- Design the fixed pole of a 24 V solenoid valve; 300 a year.
- It attracts a plunger, stops it after 1 mm of travel, and closes the top of the guide tube vacuum-tight.
- Datum: the pole face, z = 0, with z upward.
- Guide tube: 304L, 10 mm bore, 11.6 mm outside, ends at z = 4. The joint there is permanent and vacuum-tight, and may not stand proud of the tube.
- Coil: 12 mm bore, slipped over tube and pole from above. Its steel yoke ring surrounds the pole from z = 27.6 to 31.9 and must pick up the field.
- Plunger: 9.8 mm across, with a 5.5 mm pocket in its end. A 5 mm spring in that pocket pushes on the pole with up to 3 N.
- Nothing may stand above z = 34.
- Vacuum and air inside; no plating that could flake.

The pole has to be magnetic, weldable to 304L and clean without plating. 430 stainless does all three. It is a plain turned part, made in two chuckings.

The lower 4 mm is a spigot of 9.9 mm that drops into the tube's 10 mm bore. The shoulder above it sits on the tube's end, so the pole face lands at the right height without a gauge. That height sets the plunger's stroke.

Above the shoulder the diameter is 11.6 mm, the same as the tube, so the coil slides over the dressed weld with 0.2 mm a side. A 0.3 mm chamfer at the shoulder makes this part's half of the weld groove.

The length is 32 mm, which fills the yoke ring to its top and keeps the gap for the field short. The pole face is flat, for the spring and the plunger's rim. The top has a recess of 7 mm, 3 mm deep.

CAD program (CadQuery, mm):

```python
"""Core. The fixed pole, which shuts the guide tube and stops the plunger."""

import cadquery as cq

GUIDE_D = 11.6
GUIDE_BORE = 10
PLAY = 0.1
EDGE = 0.3
CORE_L, CORE_SPIGOT, CORE_HOLE, CORE_HOLE_DEPTH = 32, 4, 7, 3

core = (
    cq.Workplane("XY", origin=(0, 0, CORE_SPIGOT))
    .circle(GUIDE_D / 2)
    .extrude(CORE_L - CORE_SPIGOT)
    .edges("%CIRCLE")
    .chamfer(EDGE)
    .faces("<Z")
    .workplane()
    .circle((GUIDE_BORE - PLAY) / 2)
    .extrude(CORE_SPIGOT)
    .faces("<Z")
    .edges()
    .chamfer(EDGE)
    .faces(">Z")
    .workplane()
    .hole(CORE_HOLE, CORE_HOLE_DEPTH)
)

result = core
```
